In the thigh of our exoskeleton a coil spring pushes against a plate, and two tie rods carry that push back down past the spring. I need the plate. Measure from the plane where the spring ends, on its axis.

The spring is 44 mm outside and 28 inside, with ground ends. The tie rods are 27.5 mm either side of the axis. They are 8 mm thick up to that plane, then M6 for another 19 mm, and each takes an ISO 7040 lock nut. A 12 mm screw runs through the middle; the plate slides up to 6 mm along it on a flanged plastic bush, 12 × 14 × 12. All this moves between two walls 70 mm apart, in line with the rods. The spring force reaches 4.6 kN, and varies at every step. Two a year.

The cap works as a short beam: the spring presses on a ring in the middle and the rods hold the ends. It is milled from 7075-T6, as two pieces need no more than a vice and soft jaws.

A 46 mm disc covers the spring, and two 17 mm wide ears reach out to the rods. The overall length of 67 mm leaves 1.5 mm to each wall.

The thickness is 10 mm. Each rod pulls 2.3 kN, 16 mm beyond the centre of its half of the spring's push: 37 N m. Across the bore, 32 mm of width remains, so the stress is 37,000 / (32 × 10² / 6) = 69 MPa, low enough for a load that returns at every step. It also leaves 9 mm of thread for each lock nut.

A 27.2 mm spigot, 4 mm long, centres the spring with 0.4 mm of play a side. It also lengthens the 14 mm bore to 14 mm, so the whole bush is supported.

The model, in CadQuery:

```python
"""Spring cap."""

import cadquery as cq

CLEAR = {3: 3.4, 4: 4.5, 5: 5.5, 6: 6.6, 8: 9}
LEAD_IN = 0.5
WIRE = 8
SPRING_D = 44
CAP_T = 10
ROD_Y = 27.5
SCREW_D = 12
ROD_SPOTS = [(0, ROD_Y), (0, -ROD_Y)]


def yoke(thickness):
    """Round the spring and both tie rods."""
    arms = cq.Workplane("XY").rect(17, 2 * ROD_Y + 12).extrude(thickness).edges("|Z").fillet(4)
    return (
        cq.Workplane("XY")
        .circle(SPRING_D / 2 + 1)
        .extrude(thickness)
        .union(arms)
        .edges("|Z")
        .filter(lambda e: abs(e.Center().x) > 8 and 15 < abs(e.Center().y) < 23)
        .fillet(6)
    )


def make_spring_cap():
    boss = cq.Workplane("XY").circle((SPRING_D - 2 * WIRE - 0.8) / 2).extrude(-4)
    bore = SCREW_D + 2
    return (
        yoke(CAP_T)
        .union(boss)
        .faces(">Z")
        .workplane(origin=(0, 0, CAP_T))
        .cskHole(bore, bore + 2 * LEAD_IN, 90)
        .faces(">Z")
        .workplane(origin=(0, 0, CAP_T))
        .pushPoints(ROD_SPOTS)
        .hole(CLEAR[6])
    )


result = make_spring_cap()
```
